Two fuselage half shells of 1.8 mm ASA meet edge to edge along the belly of a small aircraft, with a 0.16 mm glue gap. Under the nose that joint needs backing from inside.

Requirements, with x counted forward from the front face of the cross frame behind:

- Back the seam from close to x 0 up to the lead hole, 6 mm across, at x 190 and 12 to the right of the seam.
- Follow the shells' inner surface, which is given and curves both ways.
- Keep within 29 of the seam on each side, where probe sockets begin.
- A 1.8 kg battery stands above; a 3 g landing makes that 53 N, which tends to open the seam.
- Outdoor use from -20 to 40 °C.
- 30 a year.

A butt joint in a 1.8 mm wall has almost no glue area, so the strip turns it into a lap joint. I vacuum-form it in ASA, the shells' own plastic. It then takes their double curve, expands with them and can be cemented.

It is 24 mm wide, 12 on each shell, and 181 long. Each side has 12 x 181 = 2,172 mm² of bond, so 53 N gives only 0.02 MPa. Strength does not set the thickness. 1.2 mm is what thin sheet leaves after forming, and it stays flexible enough to be pressed home along its whole length.

The outer face lies 0.1 mm inside the shells for the glue. The strip starts 1 mm ahead of the frame and ends at x 182, which leaves 5 mm to the edge of the lead hole.

The part in CadQuery (millimetres):

```python
"""Nose strip, drawn where it lies in the aircraft: the brief's x 0 is x 1144 here, the seam is at y 0, y points left and z up."""

import math
import cadquery as cq

GLUE = 0.1  # bond line of filled epoxy; the thin skins are drawn onto their frames in a jig
POD_ROWS = [(75, 380, 274, 47), (150, 389, 260, 62), (230, 398, 247, 74), (310, 404, 236, 83), (440, 410, 222, 92), (600, 416, 209, 97), (760, 423, 201, 98),
            (900, 427, 197, 96), (1040, 420, 197, 89), (1140, 406, 201, 81), (1240, 384, 209, 69), (1330, 354, 220, 54), (1424, 312, 234, 33)]  # x, top, bottom, half width
FULLNESS, POD_DRAFT = 2.4, 2  # exponent of the sections; degrees
POD_WALL = 1.8
SEAM_STRIPS, SEAM_STRIP = {"spine": (173, 335, 1), "belly": (173, 337, -1), "shelf": (978, 1139, -1), "nose": (1145, 1326, -1)}, (24, 1.2)  # from, to, top or bottom


def sin(degrees):
    return math.sin(math.radians(degrees))


def cos(degrees):
    return math.cos(math.radians(degrees))


def tan(degrees):
    return math.tan(math.radians(degrees))


def steps(a, b, count):
    return [a + (b - a) * k / count for k in range(count + 1)]


fair_curve = cq.Edge.makeSpline([cq.Vector(*r[1:]) for r in POD_ROWS], parameters=[r[0] for r in POD_ROWS])


def hull_point(x, angle, inset):
    """A point of the left side, angle degrees down from the crown and inset under the surface."""
    def surface(x, a):
        top, bottom, half = fair_curve.positionAt(x, mode="parameter").toTuple()
        reach = (abs(cos(a)) ** FULLNESS + abs(sin(a)) ** FULLNESS) ** (-1 / FULLNESS)
        y = half * reach * sin(a)
        return cq.Vector(x, y, (top + bottom) / 2 + ((top - bottom) / 2 - y * tan(POD_DRAFT)) * reach * cos(a))
    p = surface(x, angle)
    along = surface(x + 0.5, angle) - surface(x - 0.5, angle)
    around = surface(x, min(angle + 0.1, 180)) - surface(x, max(angle - 0.1, 0))
    n = along.cross(around).normalized()
    if angle in (0, 180):
        return cq.Vector(x, 0, p.z - inset / n.z)
    return p - cq.Vector(0, n.y, n.z) * (inset / (1 - n.x ** 2))


def hull_line(x, inset, side):
    spots = [hull_point(x, a, inset) for a in steps(0, 180, 18)]
    return cq.Edge.makeSpline([cq.Vector(x, side * p.y, p.z) for p in spots], parameters=list(range(19)))


def hull(x0, x1, inset, pitch=34):
    """The solid inside the surface, from x0 to x1."""
    sections = [
        cq.Wire.assembleEdges([hull_line(x, inset, s) for s in (1, -1)])
        for x in steps(x0, x1, max(3, math.ceil((x1 - x0) / pitch)))
    ]
    return cq.Workplane(obj=cq.Solid.makeLoft(sections))


def seam_strip(name):
    """Bonded across the joint of the pod's halves"""
    (x0, x1, side), (width, thickness) = SEAM_STRIPS[name], SEAM_STRIP
    block = (
        cq.Workplane("XY")
        .box(x1 - x0, width, 150, centered=(False, True, False))
        .translate((x0, 0, min(300, 300 + side * 150)))
    )
    return (
        hull(x0 - 4, x1 + 4, POD_WALL + GLUE)
        .cut(hull(x0 - 6, x1 + 6, POD_WALL + GLUE + thickness))
        .intersect(block)
    )


result = seam_strip("nose")
```
